At the rear end of a welded machine bed, the two side frames must be held apart and the table's rear end carried. One member does both, and the rear panel hangs on it.

Requirements, with x from the bed's middle:
- Side tubes: inner faces at x = ±865.
- Below: a square duct, 200 wide, centred on x = 0. Above: two table tubes, 60 wide, at x = ±820. Between duct and table tubes there are 100 mm.
- Rear panel: 2 mm sheet against the rear face, with M6 screws at x = ±250 and ±750, 50 above the duct.
- Load: up to 2.6 kN sideways from the machine's moving carriage.
- All joints to the bed are welded, and the bed is later heated for stress relief.
- Yearly need: 200.

The 100 mm between duct and table tubes sets the height, so a 100 x 100 x 6 mm S235 hollow section fits with no packing. It is sawn square to 1730 mm, the distance between the side tubes. Its 2160 mm² carry 2.6 kN at little over 1 MPa; stiffness and threads decide the wall, not strength.

Six millimetres give the panel's four M6 screws six full turns, so no nuts have to be reached inside a closed tube. The threads sit at mid-height of the rear face.

Both ends are welded shut, so the air inside needs a way out in the furnace. A 7 mm vent in the underside gives it one even if the threads are plugged. It lies 200 mm from the middle, clear of the duct, which covers only the first 100.

The part in build123d (millimetres):

```python
"""Upper rear tube."""

from build123d import *

UP = (0, 0, 1)
DOWN = (0, 0, -1)
REAR = (0, 1, 0)
RIGHT = (1, 0, 0)
CUT = Mode.SUBTRACT


def row(count, pitch, middle=0):
    return [middle + (k - (count - 1) / 2) * pitch for k in range(count)]


def span(size, middle=0):
    return middle - size / 2, middle + size / 2


PITCH = {3: 0.5, 4: 0.7, 5: 0.8, 6: 1, 8: 1.25, 10: 1.5, 20: 2.5}
TOP_TUBE = (200, 150)
POST = 100
WALL = 6
TOP_TUBE_X = 965
DUCT = 200
BAY_X = TOP_TUBE_X - TOP_TUBE[0] / 2
REAR_SCREW_X = row(4, 500)


def box_section(w, h, wall, u=0, v=0):
    with BuildSketch() as sketch:
        with Locations((u, v)):
            RectangleRounded(w, h, 2 * wall)
            RectangleRounded(w - 2 * wall, h - 2 * wall, wall, mode=CUT)
    return sketch.sketch


def pad(sketch, axis, start, end, mode=Mode.ADD):
    """Extrudes a sketch along an axis. It is drawn in the other two: (y, z), (x, z) or (x, y)."""
    plane, way = {"x": (Plane.YZ, RIGHT), "y": (Plane.XZ, REAR), "z": (Plane.XY, UP)}[axis]
    extrude(Pos(Vector(way) * min(start, end)) * (plane * sketch), amount=abs(end - start), dir=way, mode=mode)


def spots(way, level, points):
    """Places on the face at that level which looks toward way; the points give its other two coordinates."""
    k = [abs(c) for c in way].index(1)
    return [Plane((*p[:k], level, *p[k:]), x_dir=REAR if k == 0 else RIGHT, z_dir=way).location for p in points]


def holes(d, depth, places):
    with Locations(*places):
        Cylinder(d / 2, depth, align=(Align.CENTER, Align.CENTER, Align.MAX), mode=CUT)


def tapped(m, depth, places, blind=False):
    holes(m, depth, places)
    if blind:
        holes(round(m - PITCH[m], 1), depth + 3 * PITCH[m], places)


length = 2 * BAY_X
panel_screws = REAR_SCREW_X

with BuildPart() as tube:
    pad(box_section(POST, POST, WALL), "x", *span(length))
    holes(7, WALL, spots(DOWN, -POST / 2, [(DUCT, 0)]))  # weld vent
    if panel_screws:
        tapped(6, WALL, spots(REAR, POST / 2, [(x, 0) for x in panel_screws]))

result = tube.part
```
